We want a dry bearing for the fold hinge of a drone's rotor arm. Two go into each arm, one from each face of an aluminium tongue 26 mm high with a 9 mm hole through it.

The hinge pin is a 5.98 mm steel shank. The tongue swings in a fork with a 28.2 mm opening, and it must not rub on the fork's ears. Round the hole the tongue's end has a 12 mm radius.

Crews fold the arm by hand through up to 112°, a few times a day. While it is unlocked and held out, its 2 kg hang about 0.6 m from the pin, so the pair resists 12 N m of tipping. Nobody will grease it, and it gets mud, pesticide and a hose. That makes 24,000 bushes a year.

Slow, dry, wet-weather swinging suits acetal: it slides on steel without grease and hardly swells in water.

Each bush reaches 10 mm into the tongue, so the centres of a pair lie 16 mm apart. 12 N m over 16 mm is 750 N on each, or 12.5 MPa on 6 × 10 mm, which is fine for occasional hand movement.

A 1 mm flange, 13 mm across, keeps the tongue off the ears. Two flanges make the tongue 28 mm high and leave 0.2 mm of play in the fork.

The body is turned to 9.08 mm for a light press fit, with a tapered end to start it. Pressing closes the bore by about 0.1 mm, so I turn it to 6.2 mm and end with roughly 0.12 mm over the pin. It comes off the bar complete in one chucking.

CAD program (CadQuery, mm):

```python
"""Hinge bush."""

import cadquery as cq

BUSH_D, BUSH_BORE, BUSH_FLANGE, BUSH_L = 9, 6.2, (13, 1), 10  # the bore closes by 0.1 when the bush is pressed in

r = BUSH_BORE / 2
bush = (
    cq.Workplane("XZ")
    .polyline([
        (r, BUSH_FLANGE[1]),
        (BUSH_FLANGE[0] / 2, BUSH_FLANGE[1]),
        (BUSH_FLANGE[0] / 2, 0),
        (BUSH_D / 2 + 0.04, 0),
        (BUSH_D / 2 + 0.04, 0.6 - BUSH_L),
        (BUSH_D / 2 - 0.4, -BUSH_L),
        (r, -BUSH_L),
    ])
    .close()
    .revolve(360, (0, 0, 0), (0, 1, 0))
)

result = bush
```
